- Brings the light of LEDs on a circuit board to the front of a car charger, where drivers read its state from 10 m. Two per charger, 40,000 a year.
- Datum: the board's front face. Depths count forward from it.
- Path: an arc of 33 mm radius, 50 mm between its ends. The board is free of LEDs at the arc's middle and ends.
- Cover: a flat seat at 7.2 mm, 9.6 mm wide along the arc. From it a slot runs forward, 3.9 mm wide and narrowing by 1° a side. At the slot's middle the outer surface lies at 13.8 mm and slopes by about 51°.
- A sponge seal under the seat needs 2 mm of height when squeezed. The board presses everything home.
- A palm of 80 × 80 mm leaning with 200 N puts about 6 N on the light.
- Outdoors, -20 to +45 °C, rain and sun.

Drivers must see one clear strip from 10 m, so the guide is a solid curved bar of opal polycarbonate. The opal blends the separate LEDs, and polycarbonate bears knocks in the cold. Injection moulding gives the curve, flange and feet in one shot.

The bar is 3.4 mm wide at its root and tapers by 1° a side like the slot, with about 0.3 mm of air all round. Its tip ends 14.5 mm from the board, 0.7 mm ahead of the sloping surface at the slot's middle, so most of its face stands clear. The tip's edges are rounded by 1 mm.

A flange, 9.2 mm wide and 2 mm thick, carries the sponge and stops the guide from coming out at the front. Three feet, 3.2 mm long, stand on the board at the arc's middle and ends. They pass on the board's pressure and keep the flange clear of the LEDs. The mould parts at the flange and is gated there, where the cover hides the mark.

The model, in FreeCAD:

```python
"""Light guide. z runs forward from the back of the charger's housing; the board's front face lies at z = 83."""

import FreeCAD as App
import Part
from FreeCAD import Vector
from math import asin, cos, degrees, hypot, radians, sin, tan

FIELD = 94
FIELD_T = 3.8  # front and thickness of the cover's floor; the sponge seals against its back
BROW, BROW_BEND, BROW_SLOPE = 29, 21, 0.98  # they set the three points of the light's arc
LIGHT_L, LIGHT_W, LIGHT_TOP = 50, 3.2, 97.5
LIGHT_LAND, LIGHT_FLANGE = 3, 2
FOAM = 3
SQUEEZE = 1
CONTROL_Z = 81.4
CONTROL_T = 1.6

Z = Vector(0, 0, 1)


def post(d, start, end, draft=0.6):
    """A round boss or core pin that is d across at its end and grows toward its start."""
    height = abs(end - start)
    return Part.makeCone(d / 2 + height * tan(radians(draft)), d / 2, height,
                         Vector(0, 0, start), Vector(0, 0, end - start))


def brow(x):
    return BROW + BROW_SLOPE * (hypot(x, BROW_BEND) - BROW_BEND)


def light_line(x):
    return Vector(x, brow(x) + 2.2, 0)


def half_section(seat, draft, fillet):
    """One side of the guide's cross-section, from the middle of the flange's back to the middle of the tip."""
    land = LIGHT_W / 2 + LIGHT_LAND
    side = LIGHT_W / 2 + 0.1
    slope = radians(draft)
    z = LIGHT_TOP - fillet
    x = side - (z - seat) * tan(slope) - fillet / cos(slope)

    def on_fillet(angle):
        return Vector(x + fillet * cos(angle), 0, z + fillet * sin(angle))

    low, mid, high = (on_fillet(a) for a in (slope, (slope + radians(90)) / 2, radians(90)))
    flank = Part.makePolygon([
        Vector(0, 0, seat - LIGHT_FLANGE),
        Vector(land, 0, seat - LIGHT_FLANGE),
        Vector(land, 0, seat),
        Vector(side, 0, seat),
        low,
    ])
    return flank.Edges + [
        Part.Arc(low, mid, high).toShape(),
        Part.LineSegment(high, Vector(0, 0, LIGHT_TOP)).toShape(),
    ]


def light_strip(seat, draft, fillet):
    """The curved bar with its flange and round ends, without the feet."""
    a, b, c = (light_line(x) for x in (-LIGHT_L / 2, 0, LIGHT_L / 2))
    circle = Part.Circle(a, b, c)
    radius, center = circle.Radius, circle.Center
    reach = degrees(asin(LIGHT_L / 2 / radius))

    half = half_section(seat, draft, fillet)
    other = [e.mirror(Vector(0, 0, 0), Vector(1, 0, 0)) for e in half]
    section = Part.Face(Part.Wire(half + other))
    section.translate(Vector(radius, 0, 0))
    strip = section.revolve(Vector(0, 0, 0), Z, 2 * reach)
    strip.Placement = App.Placement(center, App.Rotation(Z, -90 - reach))

    # round ends
    axis = Part.LineSegment(Vector(0, 0, LIGHT_TOP), Vector(0, 0, seat - LIGHT_FLANGE)).toShape()
    end = Part.Face(Part.Wire(half + [axis])).revolve(Vector(0, 0, 0), Z, 180)
    ends = []
    for point, angle in ((a, 90 - reach), (c, -90 + reach)):
        cap = end.copy()
        cap.Placement = App.Placement(point, App.Rotation(Z, angle))
        ends.append(cap)
    return strip.multiFuse(ends).removeSplitter()


seat = FIELD - FIELD_T - FOAM + SQUEEZE
guide = light_strip(seat, 1, 1)
foot = post(2.6, seat - LIGHT_FLANGE, CONTROL_Z + CONTROL_T, 1)
feet = [foot.translated(light_line(x)) for x in (-LIGHT_L / 2, 0, LIGHT_L / 2)]  # feet on the control board
guide = guide.multiFuse(feet).removeSplitter()

result = guide
Part.show(result)
```
